A 15 kW power unit is cooled by a fan that blows into one end of its heat sink. Without a lid, most of the air would escape from the slots before it had done any work. Design that lid.

- Heat sink: 380 mm long in the direction of the air, 260 mm high. It has 21 slots, 8 mm wide and 35 deep, open at both ends and along their outer side.
- Four M4 holes, 10 mm deep, in the outer face, at ±170 mm along and ±122 mm up from its middle.
- A sheet box brings the air to one end. It is 240 mm high and 122 deep, its middle is 5 mm lower than the sink's, its edge stands 0.5 mm off the sink's end, and it reaches 17.5 mm further out than the fins' outer face; that strip must be shut too.
- The sink reaches about 75 °C. The lid comes off for cleaning.
- 400 a year.

The lid has two jobs, to close the slots along their length and to shut the strip that the air box leaves open beyond the fins. One bend does both. A flat face of 380 × 260 mm lies on the fins and turns each slot into a duct, and a flange 17.5 mm high stands up at the fan's end across the mouth of the box. It is 260 mm high against the box's 240, so it covers the opening with 15 mm over at the top and 5 mm at the bottom, as the box sits 5 mm low.

Nearly all the air then goes through 21 × 8 × 35 = 5,880 mm² of slots. The gap round the box's mouth is 2 × (240 + 122) × 0.5 = 362 mm², 6% of that, and a little air is lost there.

The only load is the fan's slight pressure, so 1 mm 304 sheet will do, laser-cut and bent. Hands meet its edges at each cleaning, so they are tumbled or brushed before bending, to break them by at least 0.2 mm; the program doesn't draw that. Heat of 75 °C doesn't trouble it. Four 4.5 mm holes take M4 × 8 screws, which grip 7 mm in the sink; with them out, the lid lifts straight off.

CAD program (OpenSCAD, mm):

```openscad
// Fin cover. The origin is in the middle of the power unit's back (GENERATOR is that unit),
// so the fins' outer face is at z = 105. x runs with the air from the fan's end, y up and z outward.

$fn = 96;

// sheet thicknesses
SKIN = 1.5;
WALL = 2;
PANEL = 1;

BAY_LEFT = 159;
TUBE = 30;
GENERATOR = [380, 260, 105];
FIN_SCREWS = [for (x = [-170, 170], y = [-122, 122]) [x, y]];
FAN_BOX_X = WALL + 1;
GENERATOR_WALL = BAY_LEFT - SKIN - TUBE - WALL;

eps = 0.01;

function arc(centre, r, from, to, steps = $fn / 4) =
    [for (k = [0 : steps])
        let (a = from + (to - from) * k / steps)
        centre + r * [cos(a), sin(a)]];

// A bent sheet's section: a flange up to top at the left, and the cover itself from z = deep.
module section(w, deep, top, t) {
    bend = [-w / 2 + 2 * t, deep + 2 * t];
    polygon(concat(
        [[-w / 2, top]],
        arc(bend, 2 * t, 180, 270),
        [[w / 2, deep], [w / 2, deep + t]],
        arc(bend, t, 270, 180),
        [[-w / 2 + t, top]]
    ));
}

// makes ducts of the heat sink's slots; its flange shuts the fan box beside the generator
module fin_cover() {
    w = GENERATOR[0];
    h = GENERATOR[1];
    deep = GENERATOR[2];

    difference() {
        rotate([90, 0, 0])
            linear_extrude(height = h, center = true)
                section(w, deep, GENERATOR_WALL - FAN_BOX_X, PANEL);

        for (p = FIN_SCREWS)
            translate([p[0], p[1], deep - eps])
                cylinder(d = 4.5, h = PANEL + 2 * eps);
    }
}

fin_cover();
```
